- Job: guide eight wires into terminals on a circuit board, in a data jack's rear tray.
- Datum (mm): board top z=0; middle of the terminals x=0, y=0; +y rearward.
- Terminals: x=±5.3, y=±2 and ±6; 0.5 thick, 3.2 wide, 10.2 high.
- Wires cross them along x; insulation 0.9–1.1. Jacket, up to 6.2, enters between rows from +y.
- Tray: 14.2 wide at y=-9.1, widening 0.5° a side to its end, y=8.1; walls to z=5.2; rails 0.45 proud, z=1.3–2.5; windows y=4.2–6.6, z=2.5–4.0.
- Front pockets: x=±6.05–7.4, y=-12.1 to -9.1, z=5.2–7.8.
- Cap: rests at z=12.2; skirts 14.8 apart; 2.1 wide sills at z=10, left y=4, right y=-4; 1.1 ribs enter beside the terminals; 1.1 wide key, right, y=4, inward to x=6.8.
- Loads: 150 N down, 30 N rearward.
- V-0; 2,000,000 yearly.

The terminals come up from the board, so their pockets open underneath, and the block is injection moulded in V-0 polycarbonate with a slide at each side for the outer features.

Posts form four slots a row, with floors at z = 7.0. Each slot is 1.2 wide for the cap's rib and narrows to 0.9 near the floor to pinch the insulation. The rows stand 6.2 apart for the jacket.

The side walls stand on the board and carry the punch's blow down. Against the 30 N tug, a catch on each side stands 0.5 proud and snaps into the tray's window. It bears 0.4 deep and 1.1 high, which gives 34 MPa if both share the pull. Tabs in the front pockets and grooves over the rails keep the block from lifting.

Two lugs, square underneath at z = 10.3, reach x = 7.75 and hold the cap's sills. The lugs alone would accept the cap either way round, so only the right row has a groove for its key.

CAD program (FreeCAD, mm):

```python
"""Terminal block. Origin: between the rows, midway along the slots, on the board.

The constants for places in y and z run from the jack's own origin, 23.4 ahead of this one (SLOTS_Y) and 2.7 below it (BOARD_TOP);
only SLOT_YS and LUGS run from this one.
"""

from math import radians, tan
import FreeCAD as App
import Part
from FreeCAD import Vector

DRAFT, SHUT_OFF = 0.5, 3  # on walls, and where the halves of a mould shut on each other
LEAN, SHUT_LEAN = tan(radians(DRAFT)), tan(radians(SHUT_OFF))
PLAY, FIT = 0.1, 0.2  # clearance on each side of what is centred, and at a single face
WALL = 1.1
EDGE_R = 0.3
BODY_END = 31.5
TRAY_TOP = 7.9
COLLAR_END = 14.3
WINDOW_FRONT = 11.3
WINDOW_H = 2.6
TRAY_W = 14.2
RAIL_Z = 4.0
RAIL_H = 1.2
RAIL_W = 0.45
SNAP_Y, SNAP_Z, SNAP_L, SNAP_H, SNAP_OUT = 30.0, 5.4, 2.0, 1.1, 0.5  # the block's catches
BOARD_Z = 1.5
BOARD_T = 1.2
BOARD_TOP = BOARD_Z + BOARD_T
SLOT_PITCH, SLOTS_Y, ROW_X = 4.0, 23.4, 5.3
SLOT_W = 1.2  # takes the cap's ribs, and opens upward by the shut-off angle
PINCH_W, PINCH_H = 0.9, 0.6  # grips the wire's insulation
BLOCK_END, DECK_W, DECK_Z, CHANNEL_W, CHANNEL_Z = 32.7, 15.8, 9.7, 5.1, 6.9
END_WALL_W, END_WALL_Z = 16.5, -2.4
POST_IN, POST_OUT, POST_END, POST_TOP = 3.1, 7.3, 31.8, 14.9
HEAD_L, HEAD_H, LEAD_IN = 2.1, 0.8, 0.3
LUG_W, LUG_H, LUG_OUT, LUG_Z = 1.8, 1.8, 0.45, 13.0
TAB_X, TAB_T = 6.25, 1.1
ROOM_W, POCKET_DEEP, FUNNEL, SOLDER_W, SOLDER_L, SOLDER_H = 11.5, 5.0, 0.45, 1.5, 2.6, 0.6
KEY_X, KEY_W, PRY_W, PRY_H = 6.8, 1.1, 3.0, 0.6
FORK_T = 0.5
FORK_W = 3.2
FORK_H = 10.2
BLOCK_FRONT = COLLAR_END + FIT
END_WALL_Y = BODY_END + PLAY
SLOT_YS = [(k - 1.5) * SLOT_PITCH for k in range(4)]
LUGS = [(-1, SLOT_PITCH), (1, -SLOT_PITCH)]  # side, and place along the row


def mirrored(*half):
    """The corners of a symmetric outline, from those of its right half."""
    return [*half, *[(-x, y) for x, y in reversed(half)]]


def outline(points):
    """A closed wire through the points."""
    return Part.makePolygon([*points, points[0]])


def prism(points, along):
    """The solid that an outline sweeps."""
    return Part.Face(outline(points)).extrude(along)


def tapered(width, length, height, base, lean=LEAN):
    """A block that narrows upward on all four sides, from the centre of its base."""
    x, y, inset = width / 2, length / 2, height * lean
    wedge = Part.makeWedge(-x, 0, -y, inset - y, inset - x, x, height, y, y - inset, x - inset)
    wedge.rotate(Vector(0, 0, 0), Vector(1, 0, 0), 90)
    wedge.translate(base)
    return wedge


def solder_slot(x, y):
    """Room for one solder joint, long in y."""
    r, end = SOLDER_W / 2, (SOLDER_L - SOLDER_W) / 2
    a, b = Vector(x + r, y - end, 0), Vector(x + r, y + end, 0)
    c, d = Vector(x - r, y + end, 0), Vector(x - r, y - end, 0)
    wire = Part.Wire([
        Part.LineSegment(a, b).toShape(),
        Part.Arc(b, Vector(x, y + end + r, 0), c).toShape(),
        Part.LineSegment(c, d).toShape(),
        Part.Arc(d, Vector(x, y - end - r, 0), a).toShape(),
    ])
    return Part.Face(wire).extrude(Vector(0, 0, SOLDER_H))


def block_hollow():
    """The block's cored underside with room over the solder joints, and the funnels and pockets that guide the terminals."""
    front, rear, mouth = BLOCK_FRONT + WALL - SLOTS_Y, END_WALL_Y - SLOTS_Y, FORK_H + FIT - POCKET_DEEP
    middle, length = (front + rear) / 2, rear - front
    room = tapered(ROOM_W, length, CHANNEL_Z - BOARD_TOP - WALL, Vector(0, middle, 0))
    depth = POCKET_DEEP + PLAY
    play = PLAY + depth * LEAN
    parts = []
    for side in (-1, 1):
        inner, outer = CHANNEL_W / 2 + WALL, ROOM_W / 2
        parts.append(tapered(outer - inner, length, mouth, Vector(side * (inner + outer) / 2, middle, 0)))
        inner, outer = ROW_X - FORK_T / 2 - FUNNEL, ROW_X + FORK_T / 2
        parts.append(tapered(outer - inner, SLOT_YS[-1] - SLOT_YS[0] + FORK_W, FUNNEL,
                             Vector(side * (inner + outer) / 2, 0, mouth), lean=1))
        for y in SLOT_YS:
            parts.append(solder_slot(side * ROW_X, y))
            parts.append(tapered(FORK_T + 2 * play, FORK_W + 2 * play, depth,
                                 Vector(side * ROW_X, y, FORK_H + FIT - depth)))
    return room.multiFuse(parts)


def wire_slot():
    """A slot across the block's rows, between posts with narrow heads: a lead-in, leaning walls, and a pinch at the floor."""
    deck, top = DECK_Z - BOARD_TOP, POST_TOP - BOARD_TOP
    head, neck, low = (SLOT_PITCH - HEAD_L) / 2, top - HEAD_H, deck + PINCH_H + LEAD_IN
    corners = mirrored((head + PLAY / 2, top), (head, neck),
                       (SLOT_W / 2 + (neck - LEAD_IN - low) * SHUT_LEAN, neck - LEAD_IN), (SLOT_W / 2, low),
                       (PINCH_W / 2, deck + PINCH_H), (PINCH_W / 2 - PINCH_H * SHUT_LEAN, deck))
    return prism([Vector(-DECK_W, y, z) for y, z in corners], Vector(2 * DECK_W, 0, 0))


front, end_wall, rear, post_end = (y - SLOTS_Y for y in (BLOCK_FRONT, END_WALL_Y, BLOCK_END, POST_END))
rail, eave, deck, channel, lug, top = (z - BOARD_TOP for z in (RAIL_Z, TRAY_TOP + FIT, DECK_Z, CHANNEL_Z, LUG_Z, POST_TOP))
x = TRAY_W / 2 - PLAY


def sides_outline(grow):
    """The section of the block's sides, with every face moved out by grow."""
    out, groove = x + grow, x - RAIL_W + grow
    low, high = rail - FIT + grow, rail + RAIL_H + FIT - grow
    return mirrored((out, -grow), (out, low), (groove, low), (groove, high), (out, high),
                    (out, eave + grow), (ROW_X - grow, eave + grow), (ROW_X - grow, rail + grow))


# Sides that follow the tray's draft, with a groove for each rail
sections = [
    outline([Vector(px, y, pz) for px, pz in sides_outline((y - front) * LEAN)])
    for y in (front, rear)
]
block = Part.makeLoft(sections, True, True)

# Body: eaves over the tray's walls, two rows and the cable channel
corners = mirrored((TAB_X, 0), (TAB_X, eave), (DECK_W / 2, eave), (DECK_W / 2, deck), (POST_OUT, deck), (POST_OUT, top),
                   (POST_IN + PLAY / 2, top), (POST_IN, deck), (CHANNEL_W / 2 + PLAY / 2, deck), (CHANNEL_W / 2, channel))
body = prism([Vector(px, front, pz) for px, pz in corners], Vector(0, rear - front, 0))
channel_edges = [
    e for e in body.Edges
    if abs(e.CenterOfMass.z - channel) < 0.01 and e.BoundBox.YLength > 1
]
body = body.makeFillet(EDGE_R, channel_edges)
wall_ends = [
    Part.makeBox(END_WALL_W / 2 - TAB_X, rear - end_wall, deck, Vector(left, end_wall, 0))
    for left in (-END_WALL_W / 2, TAB_X)
]
block = block.multiFuse([body, *wall_ends])

# Five posts in each row
corners = [(front, 0), (rear, 0), (rear - PLAY, deck), (post_end, deck), (post_end - PLAY, top), (front + top * LEAN, top)]
posts = prism([Vector(-DECK_W, y, z) for y, z in corners], Vector(2 * DECK_W, 0, 0))
block = block.common(posts)
slot = wire_slot()
for y in SLOT_YS:
    block = block.cut(slot.translated(Vector(0, y, 0)))
block = block.cut(block_hollow())

# The end wall closes the tray, and holds the board in
wall_h = BOARD_TOP - END_WALL_Z
sections = []
for z, inset in ((0, 0), (-wall_h, wall_h * LEAN)):
    half = END_WALL_W / 2 - inset
    sections.append(outline([Vector(-half, end_wall + inset, z), Vector(half, end_wall + inset, z),
                             Vector(half, rear - inset, z), Vector(-half, rear - inset, z)]))
wall = Part.makeLoft(sections, True, True)
block = block.fuse(wall)

# Tabs that lie in the front pockets and hold the block's front down
tip, outer = WINDOW_FRONT + FIT - SLOTS_Y, TAB_X + TAB_T
corners = [(TAB_X, tip), (outer - LEAD_IN, tip), (outer, tip + WALL), (outer, front + FIT), (TAB_X, front + FIT)]
tab = prism([Vector(px, py, eave) for px, py in corners], Vector(0, 0, WINDOW_H - 2 * FIT))
block = block.multiFuse([tab, tab.mirror(Vector(0, 0, 0), Vector(1, 0, 0))])

# Catches that spread the tray's walls and snap into their windows
catch = SNAP_Y - PLAY - SLOTS_Y
barb = x + (catch - front) * LEAN + SNAP_OUT
corners = [(x, catch - SNAP_L), (barb, catch - LEAD_IN), (barb, catch), (x, catch)]
snap = prism([Vector(px, py, SNAP_Z - BOARD_TOP) for px, py in corners], Vector(0, 0, SNAP_H))
block = block.multiFuse([snap, snap.mirror(Vector(0, 0, 0), Vector(1, 0, 0))])

# Wedge lugs for the cap's windows
for side, y in LUGS:
    corners = [
        Vector(side * (POST_OUT + out), y - LUG_W / 2, lug + up)
        for out, up in ((0, 0), (LUG_OUT, 0), (LUG_OUT, FIT), (0, LUG_H))
    ]
    block = block.fuse(prism(corners, Vector(0, LUG_W, 0)))

# In the right row, a groove for the cap's key, and a notch under the lug for a blade that prises the cap off
key_l = KEY_W + 2 * FIT
key = Part.makeBox(WALL, key_l, top - deck, Vector(KEY_X - PLAY, SLOT_PITCH - key_l / 2, deck))
notch = Part.makeBox(WALL, PRY_W, PRY_H, Vector(POST_OUT, -SLOT_PITCH - PRY_W / 2, deck - PRY_H))
block = block.cut(key).cut(notch)

result = block.removeSplitter()
Part.show(result)
```
